- End ring of the sliding sleeve on a fire nozzle. It takes sideways knocks at the nozzle's mouth.
- Datum: the shoulder of its seat on the sleeve, with distances forward.
- The seat is 92.1 mm across and 8 mm long. The sleeve is aluminium, 96 mm outside and 80 mm in the bore.
- Pushed forward, the sleeve guides the jet in its bore, and nothing may touch that jet.
- Drawn back, the nozzle throws a conical sheet of water. It starts at radius 31 mm, 10 mm ahead of the datum, and gains 0.577 mm forward for each mm outward. The ring must stay behind it.
- Wet, and hot near a fire.
- Quantity: 60 a year.

Two water paths shape this ring. Its inner edge starts at 82 mm, 1 mm clear of the sleeve's bore all round, and flares to 88 mm, so the jet leaves without touching it. Its front face is at 14 mm. At that flare's radius of 44 mm the fog sheet passes at 17.5 mm, and further out the gap grows.

It is pressed on: a 92 mm bore on a 92.1 mm seat. The strain is at most 0.1 / 92, which gives 76 MPa, far below the yield of 6061-T6. Ring and sleeve are both aluminium, so the fit holds when they heat up together. An inner lip covers the sleeve's end, with 0.5 mm to spare, so the ring seats on the shoulder.

At 106 mm it stands 5 mm outside the sleeve and keeps sideways knocks off the sleeve's end. The outer edges are chamfered. It is turned from hollow bar and left bright.

The model, in build123d:

```python
"""Front ring. z runs forward, and the shoulder of its seat on the sleeve lies at z = 278."""

from build123d import *

SLEEVE_TO = 286
RING_D, RING_FROM, RING_TO, RING_SEAT = 106, 278, 292, 92


def half_section(*corners):
    """Half of a turned piece, from corners (diameter, z) or (diameter, z, chamfer)."""
    with BuildSketch(Plane.XZ) as sketch:
        Polygon(*[(d / 2, z) for d, z, *_ in corners], align=None)
        for d, z, *size in corners:
            if size:
                chamfer(sketch.vertices().sort_by_distance((d / 2, z, 0))[0], size[0])
    return sketch.sketch


with BuildPart() as ring:
    revolve(half_section((RING_SEAT, RING_FROM, 0.5), (RING_D, RING_FROM, 1.5), (RING_D, RING_TO, 2), (88, RING_TO), (82, SLEEVE_TO + 0.5), (RING_SEAT, SLEEVE_TO + 0.5)), Axis.Z)

result = ring.part
```
